Ten of these per transformer, 2,000,000 a year, join its windings to a circuit board and hold it there.

Taking the bottom of the pin's hole as zero: the hole is moulded in brittle phenolic, 0.99 mm across and 3 deep, with as little as 0.7 mm of wall beside it. On eight of the ten, a copper lead is wrapped round the pin from 3.0 to 5.2 at most and dip soldered, with solder up to 5.8. The board lies from 6.9 to 8.5 and has 1.6 mm holes. The pin should end between 10 and 12.

When someone lifts the board by the transformer, a pin sees 15 N of pull and 10 N sideways, held at the hole's mouth and at the board's far face. It carries up to 5 A. Nothing else keeps it in its hole.

The pin is a length of 1.0 mm wire, which suits two million a year: cut, pointed and knurled with almost no waste. Sideways load decides the material. Held at both ends of a 5.5 mm span, it bends with 10 × 5.5 / 2 = 27.5 N·mm, or 280 MPa. Hard phosphor bronze bears that, and tin makes it take solder.

At 11 mm long it comes 2.5 mm through the board.

Grip comes from twelve small knurl crests, 1.08 mm over all, from 0.2 to 3.0 mm. They cut their own grooves in the 0.99 hole. A plain pin thick enough to grip would stretch the whole wall, and there is only 0.7 mm of it. Pull-out at 15 N is to be tested.

Both ends have a 0.2 mm point, one to start in the phenolic and one to find the board's hole.

CAD program (FreeCAD, mm):

```python
"""Pin."""

import math

import FreeCAD as App
import Part
from FreeCAD import Vector

PIN_D, PIN_L, PIN_POINT = 1.0, 11, 0.2
PIN_DEPTH = 3
KNURL_D, KNURL_TEETH = 1.08, 12  # the crests grip in grooves that they cut themselves


def pin_profile():
    tip = PIN_D / 2 - PIN_POINT
    return [(0, 0), (tip, 0), (PIN_D / 2, PIN_POINT), (PIN_D / 2, PIN_L - PIN_POINT), (tip, PIN_L), (0, PIN_L)]


def knurl_tooth():
    r = (KNURL_D - PIN_D) / 2
    points = []
    for angle in (0, 120, 240):
        a = math.radians(angle)
        points.append(Vector(PIN_D / 2 + r * math.cos(a), r * math.sin(a), PIN_POINT))
    face = Part.Face(Part.makePolygon(points + points[:1]))
    return face.extrude(Vector(0, 0, PIN_DEPTH - PIN_POINT))


points = [Vector(x, 0, z) for x, z in pin_profile()]
profile = Part.Face(Part.makePolygon(points + points[:1]))
pin = profile.revolve(Vector(0, 0, 0), Vector(0, 0, 1), 360)

tooth = knurl_tooth()
teeth = [tooth.rotated(Vector(0, 0, 0), Vector(0, 0, 1), i * 360 / KNURL_TEETH) for i in range(KNURL_TEETH)]
pin = pin.multiFuse(teeth).removeSplitter()

result = pin
Part.show(result)
```
